This plate stiffens the rubber front bumper of a cleaning robot and lets it slide back when it touches something.

From the robot's middle (x), the drive axle (y, rearward) and the floor (z), at rest:
- The rubber has a groove 4 mm high at z = 77 to 81. Its bottom follows an arc of 894 mm radius with its foremost point at y = -558, and from x = ±192 turns back at 144 mm radius. Support it to about x = ±260.
- Four fixed sleeves, 10 mm in diameter, stand at x = ±134, y = -486 and -460. Slide pads lie above and below, 4.5 mm apart.
- Travel is 15 mm rearward; either end must also give way alone.
- Two springs of 11.6 mm bore press forward at x = ±96, with their front ends at y = -495.
- Two switches at x = ±134, z = 122 look rearward and need a steel target at y = -421.
- A push of 500 N may strike one end.

Build rate: 1,200 a year.

The groove and the pads both ask for 4 mm, so the plate is 4 mm S235, laser cut in one piece. A curved band 22 mm wide fills the groove out to x = ±262.

Struck at its end, the bar bears on the front sleeve of that side, and the rear sleeve of the other side holds it with 500 N × 128/268 = 239 N. The plain band bends most just inside the struck side's strap: 239 N × 248 mm = 59.2 N m over 4 × 22²/6 = 323 mm³ is 183 MPa, below yield.

Two straps, 40 mm wide, run back over the sleeves. Their slots set the travel: the rear end rests on the rear sleeve, and the front end stands 15 mm ahead of the front one. If one end gives way alone, the bar turns by 15 in 268 mm, which moves the slot sideways by 1.5 mm over the 26 mm between sleeves. So the slot is 11 mm wide in front and 15 mm at the rear sleeve.

Each strap's tail is bent up as the switch's target. At rest the switch sees it, so a broken lead reads as a hit. Teeth 10.4 mm wide hold the springs.

CAD program (CadQuery, mm):

```python
"""Bumper plate."""

import math
import cadquery as cq

SIDES = (-1, 1)
MID_Y, HALF_W, HALF_L = -166, 314, 388
END_R, SIDE_R, CORNER_R = 900, 8000, 150
BUMPER_X = 280
BUMPER_PLATE_Z = (77, 81)
BUMPER_OUT, BUMPER_TRAVEL = 10, 15  # the outline is moved forward by the first; the bar slides back by the second
GUIDE_X = 134
GUIDE_SCREWS = (-486, -460)
PAD = (40, 52, 3)
SLEEVE = (10, 10.5)
SPRING_X = 96
SPRING_Y = -495
SWITCH_Z = 122
TAB_Y = -421
TAB_T = 4


CORNER_X = HALF_W - CORNER_R
for _ in range(8):  # the corner's arc touches the end's and the side's
    CORNER_Y = HALF_L - END_R + math.sqrt((END_R - CORNER_R) ** 2 - CORNER_X ** 2)
    CORNER_X = HALF_W - SIDE_R + math.sqrt((SIDE_R - CORNER_R) ** 2 - CORNER_Y ** 2)

(low, high), (ahead, behind), r = BUMPER_PLATE_Z, GUIDE_SCREWS, SLEEVE[0] / 2
thick = high - low


def plan(inset):
    """The outline, set in by inset and moved forward, as a solid plate."""
    centre = cq.Vector(CORNER_X, CORNER_Y)
    to_end = (centre - cq.Vector(0, HALF_L - END_R)).normalized()
    to_side = (centre - cq.Vector(HALF_W - SIDE_R, 0)).normalized()
    a, b, c = (centre + way * (CORNER_R - inset) for way in (to_side, (to_side + to_end).normalized(), to_end))
    half = [(a.x, -a.y), (HALF_W - inset, 0), (a.x, a.y), (b.x, b.y), (c.x, c.y), (0, HALF_L - inset), (-c.x, c.y), (-b.x, b.y)]
    points = [(s * x, s * y) for s in (1, -1) for x, y in half]
    sketch = cq.Workplane("XY", origin=(0, MID_Y - BUMPER_OUT, low)).moveTo(*points[0])
    for k in range(0, 16, 2):
        sketch = sketch.threePointArc(points[k + 1], points[(k + 2) % 16])
    return sketch.wire().extrude(thick)


front = cq.Workplane("XY", origin=(0, -600, 0)).box(
    2 * (BUMPER_X - 18), 600 - 462 - BUMPER_OUT, 200, centered=(True, False, False)
)
plate = plan(6).cut(plan(28)).intersect(front)

for s in SIDES:
    # guide pad with its tab bent up at the rear
    pad = (
        cq.Workplane("YZ", origin=(s * GUIDE_X, 0, 0))
        .moveTo(-534, low)
        .lineTo(TAB_Y - TAB_T, low)
        .tangentArcPoint((TAB_Y + TAB_T, low + 2 * TAB_T), relative=False)
        .lineTo(TAB_Y + TAB_T, SWITCH_Z + 12)
        .lineTo(TAB_Y, SWITCH_Z + 12)
        .lineTo(TAB_Y, high + TAB_T)
        .tangentArcPoint((TAB_Y - TAB_T, high), relative=False)
        .lineTo(-534, high)
        .close()
        .extrude(PAD[0] / 2, both=True)
    )

    # wide at the rear sleeve, so that the bar can skew
    half = [(r + 0.5, ahead - r - BUMPER_TRAVEL), (r + 0.5, ahead + 2), (r + 2.5, ahead + 5), (r + 2.5, behind + r)]
    slot = (
        cq.Workplane("XY", origin=(s * GUIDE_X, 0, low))
        .polyline(half + [(-x, y) for x, y in reversed(half)])
        .close()
        .extrude(thick)
        .edges("|Z and (<Y or >Y)")
        .fillet(2)
    )

    # a tooth holds the spring
    base = cq.Workplane("XY", origin=(s * SPRING_X, -540, low))
    seat = base.box(24, SPRING_Y + 540, thick, centered=(True, False, False)).edges("|Z and >Y").fillet(2)
    tooth = base.box(10.4, SPRING_Y + 10 + 540, thick, centered=(True, False, False)).edges("|Z and >Y").fillet(3)

    plate = plate.union(pad).cut(slot).union(seat.union(tooth))

result = plate
```
